We need a ring that backs up the main bearing in the larger leg joints. Take the face of the inner link as zero. A 60 mm journal stands on that face, and the bearing sits on it from 4 to 17 mm. Your part fills the space from 0 to 4 mm, so that the screws through the journal clamp the bearing's inner ring against the journal's collar.

The inner ring measures 69.6 mm over its outside. The outer ring begins at 70.2 mm and turns against it. The housing bore around you is 82 mm.

Eight screws pull the stack together with up to 144 kN in all. Bearing widths vary by a few hundredths, and the ring must never end up loose. Journal, bearing and spacer are handled as one unit before they go into the joint. The joint is greased and closed. Eight are needed a year.

The ring has to pass on the clamp force, and must not let the journal's end seat before the bearing is tight. I make it 4.02 mm long for a nominal bearing, and face each one to the measured width of its own. The extra 0.02 mm puts the squeeze on the inner ring first.

An outside diameter of 70 mm covers the whole inner ring and stops just short of the turning outer one. The bore is 0.03 mm under the journal. That light press keeps the unit together on the bench.

If the spacer took all 144 kN, its end faces, about 900 mm² inside the chamfers, would see 160 MPa. That is under two thirds of the yield of 6061-T6, so steel isn't needed. It is turned from both ends, which also suits facing to measure. Edges are broken by 0.3 mm.

CAD program (build123d, mm):

```python
"""Large spacer."""

import math
from functools import cache
from types import SimpleNamespace as Sizes
from build123d import *

ADD = Mode.ADD


def sin(degrees):
    return math.sin(math.radians(degrees))


def tan(degrees):
    return math.tan(math.radians(degrees))


BIG = Sizes(size=32, ring=110, ring_from=41, ring_to=59, rim=50, disc=118, screw=5, screws=12, circle=100, cup=82, cup_from=19, boss=54, bolt=8, bolt_circle=40,
            pilot=28, way=82, collar=70, bearing=(60, 90, 13), sleeve=84, shaft=12, neck=15, socket=20, nose=(12, 24, 6), tail=(12, 28, 8), key=(4, 12, 2.5), wall=8,
            dowel=5, dowel_circle=47, dowel_in=8, retainer=(44, 24), retainer_circle=36)
SHOULDER = 4
NIP = 0.02
SPACER_GRIP = 0.03


def rim_of(corners, plane=Plane.XY):
    """A closed wire through corners (u, v) or (u, v, radius)."""
    points, turns = [Vector(*c[:2]) for c in corners], []
    for k, (p, c) in enumerate(zip(points, corners)):
        r, a, b = (*c, 0)[2], (points[k - 1] - p).normalized(), (points[(k + 1) % len(points)] - p).normalized()
        half = a.get_angle(b) / 2
        turns.append([p + a * (r / tan(half)), p + (a + b).normalized() * (r / sin(half) - r), p + b * (r / tan(half))] if r else [p])
    turns, edges = [[plane.from_local_coords(p) for p in t] for t in turns], []
    for t, following in zip(turns, turns[1:] + turns[:1]):
        edges += [Edge.make_three_point_arc(*t)] if len(t) == 3 else []
        edges += [Edge.make_line(t[-1], following[0])] if (t[-1] - following[0]).length > 1e-6 else []
    return Wire(edges)


def outline(corners, plane=Plane.XY):
    """A sketch on plane with these corners."""
    area = sum(a[0] * b[1] - a[1] * b[0] for a, b in zip(corners, [*corners[1:], corners[0]]))
    return Face(rim_of(corners if area > 0 else corners[::-1], plane))


class Turned(BasePartObject):
    """A revolve about z of the corners (diameter, z) or (diameter, z, chamfer)."""

    def __init__(self, *corners, mode=ADD):
        points, profile = [Vector(c[0] / 2, c[1]) for c in corners], []
        for k, (p, c) in enumerate(zip(points, corners)):
            profile += [p + (q - p).normalized() * c[2] for q in (points[k - 1], points[(k + 1) % len(points)])] if len(c) > 2 else [p]
        super().__init__(Solid.revolve(outline([(p.X, p.Y) for p in profile], Plane.XZ), 360, Axis.Z), mode=mode)


def ring(d, bore, z0, z1, edge=0.3):
    with BuildPart() as part:
        Turned((bore, z0, edge), (d, z0, edge), (d, z1, edge), (bore, z1, edge))
    return part.part


@cache
def make_large_spacer():
    return ring(BIG.collar, BIG.bearing[0] - SPACER_GRIP, 0, SHOULDER + NIP)


result = make_large_spacer()
```
